Each side of a hollow aluminium backrest needs an inner lug that joins its hip hinge to the armrest's supports, two a year in all. With the hip axis as zero, measured up the backrest and toward the sitter, it holds a hinge bush of 13 mm outside diameter at (0, 0), an 18 mm armrest boss at (126, 6) and a 10 mm stop pin at (108, 27.5), and it fits between the front panel at 35.5 and the rear shell at -32, both of which start 31.5 up; below that a rolled cover has an inside radius of 28.5 mm. A push on the headrest puts 370 N on the bush and 50 N per lug at 428 up, and a sideways pull on the armrest puts 730 N fore and aft on the boss.

The lug works in its own plane, so I cut it from 3 mm 5052 plate, which welds to the backrest's sheet. It fills the full 67.5 mm between panel and shell and runs up to 170 mm, past both armrest supports. Its lower end is rounded to 28.5 mm to carry the cover.

The boss presses on its hole with 730 / (18 × 3) = 14 MPa. Holes for boss and pin are 0.2 mm oversize as a root gap for the welds.

A 56 × 42 mm window between hinge and boss leaves a strip of nearly 13 mm at the front and at the rear. The headrest's 50 N acts about 390 mm above its lower end, and 19.5 N m gives some 11 MPa there. The hinge bores are reamed in line after welding.

The part in CadQuery (millimetres):

```python
"""Hip lug."""

from math import asin, atan2, cos, degrees, dist, radians, sin
import cadquery as cq

BACK_ANGLE = 69
ARM_PIVOT = (126, 6)
ARM_LOW = 0
PLATE = 3
SHELL = 1
SEAM = 0.2
PIN_BUSH = dict(bore=10, seat=13, length=3, flange=18, thick=2)  # the flange is faced to suit its fork as welded, 1 to 3 thick
BACK_LOW = 31.5
BACK_FACE = 36.5
BACK_REAR = -33
BARREL_R = 29.5
HIP_LUG_TOP = 170
ARM_BOSS = 18
STOP_PIN = 10
STOP_R = 28
STOP_ANGLE = -19


def polar(radius, angle, about=(0, 0)):
    return about[0] + radius * cos(radians(angle)), about[1] + radius * sin(radians(angle))


def heading(a, b):
    return degrees(atan2(b[1] - a[1], b[0] - a[0]))


def run(a, b):
    """The straight from circle a to circle b. A circle is (x, y, r), passed anticlockwise, or clockwise if r < 0."""
    side = heading(a, b) + degrees(asin((a[2] - b[2]) / dist(a[:2], b[:2]))) - 90
    return polar(a[2], side, a), polar(b[2], side, b)


ARM_STOP = polar(STOP_R, 180 - ARM_LOW - STOP_ANGLE - BACK_ANGLE, ARM_PIVOT)

front, rear = BACK_FACE - SHELL, BACK_REAR + SHELL
barrel = (0, 0, BARREL_R - SHELL)
rear_tangent, rear_corner = run(barrel, (BACK_LOW, rear, 0))
front_corner, front_tangent = run((BACK_LOW, front, 0), barrel)

window = (
    cq.Workplane("XY", origin=(BACK_LOW + 32, (front + rear) / 2, 0))
    .rect(56, 42)
    .extrude(PLATE)
    .edges("|Z")
    .fillet(10)
)

lug = (
    cq.Workplane("XY")
    .moveTo(*rear_tangent)
    .lineTo(*rear_corner)
    .lineTo(HIP_LUG_TOP, rear)
    .lineTo(HIP_LUG_TOP, front)
    .lineTo(*front_corner)
    .lineTo(*front_tangent)
    .threePointArc((-barrel[2], 0), rear_tangent)
    .close()
    .moveTo(0, 0)
    .circle(PIN_BUSH["seat"] / 2)
    .moveTo(*ARM_PIVOT)
    .circle((ARM_BOSS + SEAM) / 2)
    .moveTo(*ARM_STOP)
    .circle((STOP_PIN + SEAM) / 2)
    .extrude(PLATE)
    .cut(window)
)

result = lug
```
